- Holds a lamp below a turning code disc and a circuit board above it. The reading gap must stay between 0.1 and 0.9 mm and be visible for inspection.
- Datum: motor axis; z = 0 on the bracket's face; angles from +x.
- Bracket: holes 2 x 1.8 deep on radius 20.4 at 90° and 315°; M2.5 threads on radius 19.5 at 15°, 135°, 255°; screw heads 4 across and 1.6 high on radius 17.5 at 45°, 165°, 285°. A rim of 46.2 bore stands 2.5 high round it.
- Disc: 30 across, z 5.4 to 6.4, on a 16 mm hub.
- Lamp: 4.7 across, 3.5 high, on radius 12.5 at 195°, with leads running outward and up at radius 19.
- Board: 46 across, underside at z 8.3, holes of 2 and 2.8 in line with the bracket's. Its optics hang 1.4 below it.
- About 95 °C.
- Yearly need: 100,000.

The gap is nominally 8.3 - 1.4 - 6.4 = 0.5, so the height of this piece sets it directly. PPS with 40% glass holds its size at 95 °C and moulds accurately.

It is a cup 8.3 high, with a 1.8 wall and a 1.5 floor. Three bosses take the long M2.5 screws that clamp board and cup to the bracket together. Two pegs below and two above, 1.95 across and 1.5 long, share the same axes, so the board is located almost straight from the bracket.

The floor has a 17.4 bore for the hub and three openings that clear the screw heads. A low collar holds the lamp and is open outward for its leads. With the lamp on the floor, 0.4 remains below the disc.

A notch 8 wide and 3.5 high in the wall at 195° shows the gap where it is read.

The cup is gated on a flat 0.5 deep, so the gate's vestige stays clear of the bracket's rim.

The model, in CadQuery:

```python
"""Encoder frame. A cup that carries the lamp below the disc and the board above it, with a notch through which the optical gap is seen.

Two pegs below it and two above, in line, locate it on the bracket and the board on it."""

from math import atan2, cos, degrees, hypot, radians, sin, sqrt, tan
import cadquery as cq

m25_clear = 2.8
web_end = 78
retainer_r = 17.5
retainer_angle = 45
boss_r = 3.2
disc_z = 83.4
disc_t = 1
track_r = 12.5
optic_gap = 0.5  # collimated light is read from 0.1 to 0.9, and the pieces' tolerances add up to 0.33 either way
mask_t = 0.5
receiver_t = 0.9
optic_angle = 195
lamp_d = 4.7
lamp_pitch = 2.54
board_d = 46
board_z = disc_z + disc_t + optic_gap + mask_t + receiver_t
cup_wall = 1.8
cup_floor = 1.5
cup_bore = 17.4
sight_w = 8
sight_h = 3.5
gate_flat = 0.5  # a flat on the encoder frame keeps the gate's vestige clear of the bracket's register
locator_r, locator_angles, locator_d, locator_l = 20.4, (90, 315), 1.95, 1.5  # pegs of the encoder frame, in holes of 2 H7
encoder_r = 19.5
encoder_angle = 15


def polar(r, angle):
    return r * cos(radians(angle)), r * sin(radians(angle))


def around(x, y, count):
    """A point and its copies, evenly spaced about the axis."""
    return [polar(hypot(x, y), degrees(atan2(y, x)) + 360 * k / count) for k in range(count)]


retainer_screws = around(*polar(retainer_r, retainer_angle), 3)
encoder_screws = around(*polar(encoder_r, encoder_angle), 3)
locators = [polar(locator_r, angle) for angle in locator_angles]


def cones(places, r1, r2, z, h):
    """Upright cones that stand at height z."""
    cone = cq.Solid.makeCone(r1, r2, h)
    return cq.Workplane("XY", origin=(0, 0, z)).pushPoints(places).eachpoint(lambda loc: cone.moved(loc), True)


height, lamp = board_z - web_end, polar(track_r, optic_angle)
depth = height - cup_floor

flat_x = gate_flat - board_d / 2
flat_y = sqrt((board_d / 2) ** 2 - flat_x**2)
cup = (
    cq.Workplane("XY")
    .moveTo(flat_x, -flat_y)
    .threePointArc((board_d / 2, 0), (flat_x, flat_y))
    .close()
    .extrude(height, taper=0.5)
    .cut(cones([(0, 0)], board_d / 2 - cup_wall - 0.1, board_d / 2 - cup_wall, cup_floor, depth))
)
for places, r in ((encoder_screws, boss_r - 0.2), (locators, locator_d / 2 + 0.8)):
    cup = cup.union(cones(places, r + 0.1, r, cup_floor, depth))

sight_plane = cq.Plane(
    origin=(*lamp, height - sight_h / 2),
    xDir=(*polar(1, optic_angle + 90), 0),
    normal=(*polar(1, optic_angle), 0),
)
sight_foot = sight_w / 2 - sight_h / tan(radians(85))
sight = (
    cq.Workplane(sight_plane)
    .polyline([
        (-sight_foot, -sight_h / 2),
        (sight_foot, -sight_h / 2),
        (sight_w / 2, sight_h / 2),
        (-sight_w / 2, sight_h / 2),
    ])
    .close()
    .extrude(board_d / 2)
)
cup = cup.cut(sight)

lamp_slot = (
    cq.Workplane("XY")
    .box(5, lamp_pitch + 1, 2.5, centered=(False, True, False))
    .rotate((0, 0, 0), (0, 0, 1), optic_angle)
    .translate((*lamp, cup_floor))
)
lamp_holder = (
    cq.Workplane("XY", origin=(*lamp, cup_floor))
    .circle(lamp_d / 2 + 1.3)
    .circle(lamp_d / 2 + 0.06)
    .extrude(2.5)
    .cut(lamp_slot)
)
cup = cup.union(lamp_holder)

cup = cup.cut(cq.Workplane("XY").circle(cup_bore / 2).extrude(cup_floor))
cup = cup.cut(cq.Workplane("XY").pushPoints(retainer_screws).circle(2.4).extrude(cup_floor))
cup = cup.cut(cones(encoder_screws, m25_clear / 2 - 0.05, m25_clear / 2 + 0.05, 0, height))

for z in (0, height):
    cup = cup.union(
        cq.Workplane("XY", origin=(0, 0, z)).pushPoints(locators).circle(locator_d / 2).extrude(locator_l, both=True)
    )
cup = cup.faces("<Z or >Z").edges().chamfer(0.3)

result = cup
```
